Wanted: an end piece that the coils of an eight-pole motor are wound over. One shape must serve both ends, 60,000 a year. z rises from the steel pole ends, and poles stand at 22.5 degrees and every 45.

Poles are 7.5 mm wide, lined with 0.25 mm film that stands 1.8 mm above the steel. The slots between them run from radius 27 to 35 mm with 2.6 mm mouths. The steel has 2.6 mm holes at radius 36.7, at 22.5 degrees and every 90. Each coil lies between radius 27.25 and 34.75 and builds up 6 mm; it is wound with two 0.8 mm wires in hand, and its two wire ends go to 1 mm pins, 9 mm long, on the pole's centre line at radius 25.9 and 36.1. A link board rests at z 12.1. The caps leave radius 24 to 38.8 mm free up to z 2, and 24 to 38.4 above it. The copper may reach 130 °C.

The winder sets most of this shape. Over each pole stands a saddle 8 mm wide with 1.5 mm round edges, so wire pulled tight bends without a nick and the saddle covers the edge of the film. Lips inside and outside the coil rise to z 9.6, just above the copper at 9.5. Each has a post for a pin, with a 1.1 mm slot on either side for the wire end.

Thirty per cent glass nylon stays stiff in the heat and moulds thin lips. Everything draws straight off the 2 mm plate without undercuts, and the saddles are hollowed from below to keep walls near 2 mm. Pin holes are 0.92 mm, a press fit, 4 mm deep.

Pillars of 2.4 mm carry the board 2.6 mm clear of the end turns. Four 2.4 mm pegs, 0.2 mm loose in their holes, keep the piece from shifting or turning, but don't grip: the winding fixture must press it to the steel until the coils do. The slot openings have 0.1 mm of play and a chamfer below to lead in the film.

The model, in CadQuery:

```python
"""Insulator. A plate, pegged to the pole ends, that collars the liners; its saddles shut them in lengthwise."""

import cadquery as cq
from math import cos, radians, sin

EDGE = 0.4
POLES = 8
POLE_W = 7.5
SHOE = 27
YOKE = 35
MOUTH = 2.6
SLOT_R = 1.1
YOKE_R = 10
HALF_POLE = 180 / POLES
COIL_BUILD = 6
LINER_T = 0.25
PLATE_T = 2
PLATE_D = 77
PLATE_PLAY = 0.1
SADDLE_R = 1.5
COIL_FROM, COIL_TO, EYE_W = SHOE + LINER_T, YOKE - LINER_T, POLE_W + 2 * LINER_T
LIP_T, LIP_W, LIP_H = 1.5, 13, PLATE_T + SADDLE_R + COIL_BUILD + 0.1
POST_T, POST_W, WIRE_SLOT, PILLAR_D, PILLAR_H = 2.7, 3.2, 1.1, 2.4, LIP_H + 2.5
PEG_AT = 36.7
PEG_D = 2.4
PEG_L = 3
PIN_D = 1
PIN_DEPTH = 4
PIN_FIT = 0.08
PIN_AT = (COIL_FROM - POST_T / 2, COIL_TO + POST_T / 2)


def slot(inset=0):
    """One winding slot, centred on +x, between two poles."""
    shoe, yoke, side = SHOE + inset, YOKE - inset, POLE_W / 2 + inset
    k, s = cos(radians(HALF_POLE)), sin(radians(HALF_POLE))
    (ax, ay), (bx, by) = ((u * k + side * s, u * s - side * k) for u in (shoe, yoke))
    return (
        cq.Workplane()
        .polyline([(shoe / k, 0), (ax, -ay), (bx, -by), (yoke / k, 0), (bx, by), (ax, ay)])
        .close()
        .extrude(PLATE_T)
        .edges("|Z").edges("<X or <Y or >Y").fillet(SLOT_R - inset)
        .edges("|Z").edges(">X").fillet(YOKE_R - inset)
    )


def mouth(width):
    """The gap between two pole shoes that the winding needle runs in."""
    return cq.Workplane().center(SHOE, 0).rect(YOKE - SHOE + 2, width).extrude(PLATE_T)


def coil_former():
    """What stands on the plate at a pole on +x: a round saddle, slotted lips, two pin posts and two pillars for the board."""
    wing = (LIP_W - POST_W) / 2 - WIRE_SLOT
    pins = [(r, 0) for r in PIN_AT]
    saddle = (
        cq.Workplane("YZ", origin=(COIL_FROM - LIP_T / 2, 0, 0))
        .slot2D(EYE_W, 2 * SADDLE_R)
        .extrude(COIL_TO - COIL_FROM + LIP_T)
        .intersect(cq.Workplane().box(PLATE_D, PLATE_D, PLATE_D, centered=(True, True, False)))
    )
    lips = (
        cq.Workplane(origin=((COIL_FROM + COIL_TO) / 2, 0, 0))
        .rarray(COIL_TO - COIL_FROM + LIP_T, LIP_W - wing, 2, 2)
        .rect(LIP_T, wing)
        .extrude(LIP_H - PLATE_T, taper=1)
    )
    posts = cq.Workplane().pushPoints(pins).rect(POST_T, POST_W).extrude(LIP_H - PLATE_T, taper=1)
    pillars = (
        cq.Workplane()
        .pushPoints([(PIN_AT[1], LIP_W / 2), (PIN_AT[1], -LIP_W / 2)])
        .circle(PILLAR_D / 2)
        .extrude(PILLAR_H - PLATE_T, taper=1)
    )
    pin_holes = (
        cq.Workplane(origin=(0, 0, LIP_H - PLATE_T))
        .pushPoints(pins)
        .circle((PIN_D - PIN_FIT) / 2)
        .extrude(-PIN_DEPTH)
    )
    return saddle.union(lips).union(posts).union(pillars).cut(pin_holes)


def ring(part, radius, start):
    """One copy of a part for each pole, the first at the start angle."""
    return (
        cq.Workplane()
        .polarArray(radius, start, 360, POLES)
        .eachpoint(lambda loc: part.val().moved(loc))
    )


plate = (
    cq.Workplane()
    .circle(PLATE_D / 2)
    .circle(COIL_FROM - POST_T - 0.1)
    .extrude(PLATE_T)
    .cut(ring(slot(-PLATE_PLAY).union(mouth(MOUTH + 2 * PLATE_PLAY)), 0, 0))
)
# lead-in for the liners
plate = plate.faces("<Z").edges().filter(lambda e: e.Length() < PLATE_D).chamfer(EDGE)

pocket = (
    cq.Workplane()
    .placeSketch(cq.Sketch().rect(YOKE - SHOE - 2, POLE_W - 3.5).vertices().fillet(1))
    .extrude(SADDLE_R, taper=5)
)
pegs = (
    cq.Workplane()
    .polarArray(PEG_AT, HALF_POLE, 360, 4)
    .circle(PEG_D / 2)
    .extrude(-PEG_L, taper=3)
)

result = (
    plate
    .union(ring(coil_former().translate((0, 0, PLATE_T)), 0, HALF_POLE))
    .cut(ring(pocket, (SHOE + YOKE) / 2, HALF_POLE))
    .union(pegs)
)
```
